This is the seat of an indoor wooden armchair; it carries a 1,335 N sitter, and every stick and leg is set into it. From the middle of its top face, in millimetres (outward, rearward) on each side, it takes a 24 mm post at (213, 55), leaning 21° out and 24° forward and passing right through; a 13 mm spindle at (198, 116), 23° out and 14° forward; and 12 mm spindles at (25, 230), (76, 221), (124, 204) and (168, 179), 10 to 12° back and 2, 5, 6 and 9° out, all spindles 19 mm deep. Underneath, 28 mm leg tenons enter 20 mm at (176, -140), with the leg running down 9° out and 9° forward, and 18 mm at (169, 150), 10° out and 18° back; a bearer on each side is held by 4 mm screws reaching 18 mm in at (185, 12) and (168, 100); 6,000 a year.

The deepest blind sockets set the thickness. The front leg's tenon, tilted about 13°, reaches 22.6 mm up, so a 26 mm panel leaves 3.4 mm over it.

I glue ash staves edge to edge, grain front to back, and rout the panel. The underside stays flat for the vacuum table and the bearers. The outline is about 525 mm each way, with a rounded back, a notch at each side and a curved front.

The saddle is 7 mm deep, which leaves 19 mm. With the whole 1,335 N on the centreline between legs 352 mm apart, the stress across the grain is 117 Nm / 31,600 mm³ = 3.7 MPa; ash splits at about 7. Toward the front the saddle rises by 0.85°, so it runs out shallow under the thighs. Top and bottom edges are rounded 2 mm.

Sockets are bored at their own angles, the legs' with flat floors, and the bearer screws get 2.8 mm pilots.

The part in FreeCAD (millimetres):

```python
"""Seat."""

import FreeCAD as App
import Part
from FreeCAD import Vector
from math import cos, radians, sin, sqrt, tan

GLUE_ROOM = 1
SEAT_H, SEAT_T, SEAT_EASE = 450, 26, 2
SEAT_CANT = 3  # lower at the back
SEAT_BACK, BACK_R = 264, 330
SEAT_EDGE = [(BACK_R, -30), (195, -74), (380, 23), (60, 0), (28, -104), (50, 0), (220, 25)]  # back, ear, notch, corner, front
SADDLE = [(600, -2), (1100, 8), (250, -4)]  # pommel, hollow, rim
SADDLE_DEPTH, SADDLE_Y, SADDLE_RISE = 6, 0, 0.85  # at the middle of the bowl; degrees up toward the front
CLEAT_T = 22
CLEAT_SCREWS = [(185, 12), (168, 100)]  # (x, y)
SCREW_L = 40
SCREW_PILOT = 2.8
CROWN_Y, CROWN_Z = 367, 1026
RECLINE = 25
HOOP, HOOP_STRAIGHT = [(220, 50), (370, 35)], 67
ELBOW_R, ELBOW_TURN, ARM_L = 145, 90 - RECLINE, 167
SPINDLE_D, SPINDLE_PITCH, SPINDLE_INSET = 12, 51, 33
SPINDLE_TIPS = [42, 121, 181, 232]  # x on the bow's centre line
SPINDLE_FOOT = 19
SHORT_D, SHORT_FOOT, SHORT_FROM_HAND = 13, (198, 116), 160
POST_D = 24
POST_FOOT = (213, 55)
POST_FROM_HAND = 65
POST_BELOW = 44
SHORT_OUT, POST_OUT = 3, 5  # tips lie outboard, so that the slanted sockets open clear of the arm's edge
FRONT, REAR = ENDS = ((176, -140), 9, -12), ((169, 150), 10, 15)  # y and rake
LEG_TENON_D = 28  # on the leg's axis; it passes through the cleat and bears on its socket's floor in the seat
LEG_TENON = {FRONT: (-14, 20), REAR: (-21, 18)}  # shoulder and end, from the seat's underside
REACH = 80  # a socket is cut this far from its bottom


def point(place, x=0, y=0, z=0):
    return place.multVec(Vector(x, y, z))


def advance(x, y, heading, size, turn):
    """The end of an arc, or of a straight if turn is 0, and the heading there."""
    length = 2 * size * sin(radians(abs(turn) / 2)) if turn else size
    way = radians(heading + turn / 2)
    return x + length * cos(way), y + length * sin(way), heading + turn


def chain(start, runs, up=Vector(0, 1, 0)):
    """Tangent arcs and straights, one after the other, from a start (x, y, heading); also their end and last heading."""

    def spot(at):
        return Vector(at[0], 0, 0) + up * at[1]

    edges, at = [], start
    for size, turn in runs:
        middle, end = advance(*at, size, turn / 2), advance(*at, size, turn)
        if turn:
            curve = Part.Arc(spot(at), spot(middle), spot(end))
        else:
            curve = Part.LineSegment(spot(at), spot(end))
        edges.append(curve.toShape())
        at = end
    return edges, at


# Places in the seat's own frame
LEVEL = App.Placement(Vector(0, 0, 0), App.Rotation(Vector(1, 0, 0), SEAT_CANT))  # turns the room's directions into the seat's
BOW = LEVEL * App.Placement(Vector(0, CROWN_Y, CROWN_Z - SEAT_H), App.Rotation(Vector(1, 0, 0), 90 - RECLINE))
_, (hoop_x, hoop_y, hoop_heading) = chain((0, 0, 0), [(radius, -turn) for radius, turn in HOOP] + [(HOOP_STRAIGHT, 0)])
ELBOW = App.Placement(Vector(hoop_x, hoop_y, 0), App.Rotation(Vector(0, 0, 1), hoop_heading))
ARM = (
    ELBOW
    * App.Placement(Vector(0, 0, ELBOW_R), App.Rotation(Vector(0, 1, 0), -ELBOW_TURN))
    * App.Placement(Vector(0, 0, -ELBOW_R), App.Rotation())
)


def hoop_point(x):
    """The point of the bow's centre line at x, on one of the hoop's arcs."""
    at = (0, 0, 0)
    for radius, turn in HOOP:
        end = advance(*at, radius, -turn)
        if x <= end[0]:
            break
        at = end
    heading = radians(at[2])
    center_x, center_y = at[0] + radius * sin(heading), at[1] - radius * cos(heading)
    return x, center_y + sqrt(radius**2 - (x - center_x) ** 2)


def stick_socket(foot, tip, depth, d):
    """Bottom, direction and diameter of the socket for a spindle or post, from its foot on the seat to its tip in the bow."""
    start = Vector(foot[0], foot[1], 0)
    way = (tip - start).normalize()
    return start - way * depth, way, d


def spindle_socket(n):
    radius = BACK_R - SPINDLE_INSET
    angle = (n + 0.5) * SPINDLE_PITCH / radius
    foot = (radius * sin(angle), SEAT_BACK - BACK_R + radius * cos(angle))
    return stick_socket(foot, point(BOW, *hoop_point(SPINDLE_TIPS[n])), SPINDLE_FOOT, SPINDLE_D)


def short_spindle_socket():
    tip = point(BOW * ARM, ARM_L - SHORT_FROM_HAND, SHORT_OUT)
    return stick_socket(SHORT_FOOT, tip, SPINDLE_FOOT, SHORT_D)


def post_foot_socket():
    tip = point(BOW * ARM, ARM_L - POST_FROM_HAND, POST_OUT)
    return stick_socket(POST_FOOT, tip, POST_BELOW, POST_D)


def leg_top_socket(end):
    (x, y), splay, rake = end
    down = point(LEVEL, tan(radians(splay)), tan(radians(rake)), -1).normalize()
    return Vector(x, y, -SEAT_T) - down * LEG_TENON[end][1], down, LEG_TENON_D


def screw_pilot(x, y):
    return Vector(x, y, -SEAT_T - CLEAT_T + SCREW_L + GLUE_ROOM), Vector(0, 0, -1), SCREW_PILOT


def seat_outline():
    _, (x, _, heading) = chain((0, SEAT_BACK, 0), SEAT_EDGE)
    half_turn = 180 + heading
    front = (x / sin(radians(half_turn)), -2 * half_turn)
    # The back is a single arc, from the left ear to the right one
    (back_r, back_turn), *side = SEAT_EDGE
    ear_x, ear_y, ear_heading = advance(0, SEAT_BACK, 0, back_r, back_turn)
    edges, _ = chain((-ear_x, ear_y, -ear_heading), [(back_r, 2 * back_turn)] + side + [front] + side[::-1])
    return Part.Wire(edges)


rim = seat_outline()

# The saddle: half a bowl at the back, drawn out toward the front
curves, (rim_x, rim_z, _) = chain((0, -SADDLE_DEPTH, 0), SADDLE, Vector(0, 0, 1))
top = Part.makePolygon([
    Vector(rim_x, 0, rim_z),
    Vector(rim_x, 0, SEAT_T),
    Vector(0, 0, SEAT_T),
    Vector(0, 0, -SADDLE_DEPTH),
])
profile = Part.Face(Part.Wire(curves + top.Edges))
bowl = profile.revolve(Vector(0, 0, 0), Vector(0, 0, 1), 180)
forward = Vector(0, -cos(radians(SADDLE_RISE)), sin(radians(SADDLE_RISE))) * (2 * SEAT_BACK)
saddle = bowl
for face in (profile, profile.rotated(Vector(0, 0, 0), Vector(0, 0, 1), 180)):
    saddle = saddle.fuse(face.extrude(forward))


def on_outline(edge):
    middle = edge.valueAt((edge.FirstParameter + edge.LastParameter) / 2)
    return rim.distToShape(Part.Vertex(middle.x, middle.y, 0))[0] < 0.01


def upright(edge):
    return abs(edge.tangentAt(edge.FirstParameter).z) > 0.9


seat = Part.Face(rim).extrude(Vector(0, 0, -SEAT_T))
seat = seat.cut(saddle.translated(Vector(0, SADDLE_Y, 0)))
seat = seat.makeFillet(SEAT_EASE, [edge for edge in seat.Edges if on_outline(edge) and not upright(edge)])

# For the post, spindles and legs of each side, and the pilots of its cleat's screws
sockets = [
    post_foot_socket(),
    short_spindle_socket(),
    *(spindle_socket(n) for n in range(len(SPINDLE_TIPS))),
    *(screw_pilot(x, y) for x, y in CLEAT_SCREWS),
    *(leg_top_socket(end) for end in ENDS),
]
for bottom, way, d in sockets:
    socket = Part.makeCylinder(d / 2, REACH, bottom, way)
    seat = seat.cut(socket).cut(socket.mirror(Vector(0, 0, 0), Vector(1, 0, 0)))

result = seat
Part.show(result)
```
